This is the fixed lower half of a cover round a valve on a cylinder's rear end. A loose hood closes the top and sides and must lift off with every line still connected.

Datum: centre of the cylinder's rear face; x forward, y toward the valve, z up. The rear cap is 95 mm square and ends at x = 118. Its underside has M4 threads at x = 36 and 106, y = ±22. Ahead of it come an 88 mm barrel and tie rods reaching ±41. Valve and manifold fill x = 29 to 155, up to y = 98.5. From below, an air elbow (20 mm across) enters at x = 88, y = 58 and a silencer (15 mm) at x = 44, y = 58.

The hood's inner faces are at y = -50 and 100 and z = 80, and meet in bends of 2 mm inside radius. Its front edge slopes back at 45° from x = 158, z = 70; its rear flap ends at z = 48.5. Two M12 cable glands and a 10 mm hose must also pass. Indoors, 20 a year.

Every line has to pass through this half, so it gets the floor and both end walls, and the hood keeps only a flap at the rear. One laser-cut blank of 2 mm 5052-H32 with three bends does it without tools of its own; this alloy bends well.

The floor lies under the cap on four M4 screws. The end walls stand at x = 22 and 158, clear of the valve by 5 and 1 mm inside. Both are cut away toward the cylinder, 1 mm clear of cap and barrel, so the tray slides on from the valve side after the cylinder is built. A third bend leans the front wall's top back at 45° under the hood. Edges stop 0.7 mm short of the hood's flat faces for the coating. Left square, the two corners of the leaning top would miss the hood's bends by only 0.16 mm, which two coats of about 0.08 mm use up. So the blank has a 2 mm chamfer on both corners, which keeps the gap there at 0.7 mm or more.

The floor has 26 and 20 mm holes for elbow and silencer. One 12.5 mm gland hole is in the rear wall; the other, with the hose's 14 mm grommet hole, is in the front wall above the barrel. The tray is tumbled, then powder coated.

The model, in build123d:

```python
"""Housing tray. Floor and end walls; it slides over the cylinder from the far side."""

import math
from dataclasses import dataclass
from build123d import *

RIGHT = (1, 0, 0)
LEFT = (-1, 0, 0)
UP = (0, 0, 1)
CUT = Mode.SUBTRACT
COARSE = {3: 0.5, 4: 0.7, 5: 0.8, 6: 1, 8: 1.25, 10: 1.5, 12: 1.75}
CLEAR = {3: 3.4, 4: 4.5, 5: 5.5, 6: 6.6, 8: 9, 10: 11, 12: 13}
G14, G18 = (13.157, 1.337), (9.728, 0.907)  # ISO 228 pipe threads G1/4 and G1/8: major diameter, pitch
LEAD_IN = 0.5


@dataclass(frozen=True)
class Bore:
    """A hole from the point `at` along `way`. With a pitch it is tapped `thread` deep; seat is a counterbore (d, depth), sink a 90 degree mouth."""

    at: tuple
    way: tuple
    d: float
    depth: float
    pitch: float = 0
    thread: float = 0
    seat: tuple = (0, 0)
    sink: float = 0
    blind: bool = False
    fit: bool = False

    @property
    def core(self):
        return round(self.d - self.pitch + 0.001, 1) if self.pitch else self.d


def tapped(at, way, size, thread, depth=None, **more):
    """A tapped hole: through if no drilling depth is given."""
    d, pitch = size if isinstance(size, tuple) else (size, COARSE[size])
    return Bore(at, way, d, depth or thread, pitch, thread, blind=bool(depth), **more)


def grid(first, second):
    return [(a, b) for a in first for b in second]


CAP = 95
BARREL_D = 88
VALVE_X = 72
PORT_PITCH = 14
MANIFOLD_L = 86
GALLERY_Y = 10.5
PORT_XS = [k * PORT_PITCH for k in range(-2, 3)]  # exhaust, front chamber, supply, rear chamber, exhaust
BOARD_T = 1.6
AMP_LIFT = 6
PILLAR = 25
TRAY_SCREWS = grid((36, 106), (-22, 22))
CHECK_L = 14
CHECK_TOP = -12
CHECK_XS = (16, -PORT_PITCH)
CHECK_MOUTH = CAP / 2 + CHECK_TOP - CHECK_L
SUPPLY_PORT = tapped((CHECK_XS[0], GALLERY_Y, -CAP / 2), UP, G14, 11, CHECK_MOUTH - 2)
EXHAUST_PORTS = [tapped((PORT_XS[0], GALLERY_Y, -CAP / 2), UP, G18, 8, 11), tapped((MANIFOLD_L / 2, GALLERY_Y, 0), LEFT, G18, 8, 11)]  # the second one cools the housing
SHEET, BEND_R, SEAM = 2, 2, 0.7
HOUSING_X, HOUSING_L, HOUSING_NEAR, HOUSING_FAR, HOUSING_BEVEL = 22, 136, -52, 102, 8  # from the rear cap's back
HOUSING_FLOOR, HOUSING_TOP = -CAP / 2 - SHEET, CAP / 2 + AMP_LIFT + BOARD_T + PILLAR + SHEET
GLAND_SPOT, HOSE_SPOT, LEAD_SPOT = (84, 34), (34, 58), (-20, 58)  # y, z in the tray's end walls: the hood lifts off, and all lines stay connected
GLAND_HOLE, HOSE_HOLE = 12.5, 14
TRAY_HOLES = [(x, y, CLEAR[4]) for x, y in TRAY_SCREWS] + [(VALVE_X + b.at[0], CAP / 2 + GALLERY_Y, d) for b, d in ((SUPPLY_PORT, 26), (EXHAUST_PORTS[0], 20))]


def block(x0, x1, y0, y1, z0, z1, mode=Mode.ADD):
    with Locations(((x0 + x1) / 2, (y0 + y1) / 2, (z0 + z1) / 2)):
        Box(abs(x1 - x0), abs(y1 - y0), abs(z1 - z0), mode=mode)


def aim(at, way):
    """The place at a point whose z axis points along `way`."""
    return Plane(origin=at, z_dir=way).location


def outline(plane, points):
    """A closed sketch through (u, v), or (u, v, radius) at a round corner."""
    with BuildSketch(plane) as sketch:
        Polygon(*[p[:2] for p in points], align=None)
        for u, v, radius in (p for p in points if len(p) == 3):
            fillet(sketch.vertices().sort_by_distance((u, v, 0))[0], radius)
    return sketch.sketch


def across(x):
    """The plane square to x; its sketch axes are y and z."""
    return Plane.YZ.offset(x)


def side_on(y):
    """The plane square to y; its sketch axes are x and z."""
    return Plane.XZ.offset(-y)


def turn(profile, at=(0, 0, 0), way=UP, mode=Mode.ADD):
    """Revolves (diameter, z) points about the line through `at` along `way`."""
    section = outline(Plane.XZ, [(d / 2, *rest) for d, *rest in profile])
    revolve(aim(at, way) * section, Axis(at, way), mode=mode)


def drill(bores):
    for b in bores:
        wide, deep = b.seat
        mouth = [(wide, 0), (wide, deep), (b.d, deep)] if wide else [(b.sink, 0), (b.d, (b.sink - b.d) / 2)] if b.sink else [(b.d, 0)]
        if wide and b.fit:
            mouth[:1] = [(wide + 2 * LEAD_IN, 0), (wide, LEAD_IN)]
        wall = [(b.d, b.thread), (b.core, b.thread), (b.core, b.depth)] if b.thread and b.thread < b.depth else [(b.d, b.depth)]
        point = b.core / 2 / math.tan(math.radians(70)) if b.blind else 0
        points = [(0, 0), *mouth, *wall, (0, b.depth + point)]
        turn([p for k, p in enumerate(points) if p != points[k - 1]], b.at, b.way, CUT)


def bent(plane, points, length):
    """A strip of sheet that follows its outer face through `points`, turning left at each bend."""
    path = [Vector(*p) for p in points]
    inward = [Vector(-(b - a).Y, (b - a).X).normalized() for a, b in zip(path, path[1:])]
    mitres = [inward[0], *((a + b) / (1 + a.dot(b)) for a, b in zip(inward, inward[1:])), inward[-1]]
    inner = [p + m * SHEET for p, m in zip(path, mitres)]
    rounded = lambda line, radius: [(p.X, p.Y, radius) if 0 < k < len(line) - 1 else (p.X, p.Y) for k, p in enumerate(line)]
    extrude(outline(plane, rounded(path, BEND_R + SHEET) + rounded(inner, BEND_R)[::-1]), length, dir=plane.z_dir)


HOUSING_END, BEND_RELIEF = HOUSING_X + HOUSING_L, SHEET + BEND_R + 1
BEVEL_TOP = HOUSING_TOP - SHEET - BEND_R
BEVEL_FOOT, BEVEL_RUN = BEVEL_TOP - HOUSING_BEVEL, HOUSING_BEVEL + BEND_R - SEAM
CAP_NOTCH, BARREL_NOTCH = CAP / 2 + 1, BARREL_D / 2 + 1
TRAY_NEAR, TRAY_FAR, TRAY_REAR_TOP = HOUSING_NEAR + SHEET + SEAM, HOUSING_FAR - SHEET - SEAM, CAP_NOTCH - SEAM
TRAY_PATH = [(HOUSING_X, TRAY_REAR_TOP), (HOUSING_X, HOUSING_FLOOR), (HOUSING_END, HOUSING_FLOOR), (HOUSING_END, BEVEL_FOOT), (HOUSING_END - BEVEL_RUN, BEVEL_FOOT + BEVEL_RUN)]

with BuildPart() as tray:
    bent(side_on(TRAY_FAR), TRAY_PATH, TRAY_FAR - TRAY_NEAR)
    chamfer(tray.faces().sort_by(Axis.Z)[-1].edges().sort_by(SortBy.LENGTH)[:2], BEND_R)  # the leaning top's corners clear the hood's bends
    block(HOUSING_X, HOUSING_X + BEND_RELIEF, TRAY_NEAR, CAP_NOTCH, HOUSING_FLOOR, CAP_NOTCH, CUT)
    notch = [(TRAY_NEAR, HOUSING_FLOOR), (BARREL_NOTCH, HOUSING_FLOOR), (BARREL_NOTCH, BARREL_NOTCH, 4), (TRAY_NEAR, BARREL_NOTCH)]
    extrude(outline(across(HOUSING_END), notch), BEND_RELIEF, dir=LEFT, mode=CUT)
    drill([Bore((x, y, HOUSING_FLOOR), UP, d, SHEET) for x, y, d in TRAY_HOLES])
    drill([Bore((HOUSING_X, *GLAND_SPOT), RIGHT, GLAND_HOLE, SHEET), Bore((HOUSING_END, *HOSE_SPOT), LEFT, HOSE_HOLE, SHEET), Bore((HOUSING_END, *LEAD_SPOT), LEFT, GLAND_HOLE, SHEET)])

result = tray.part
```
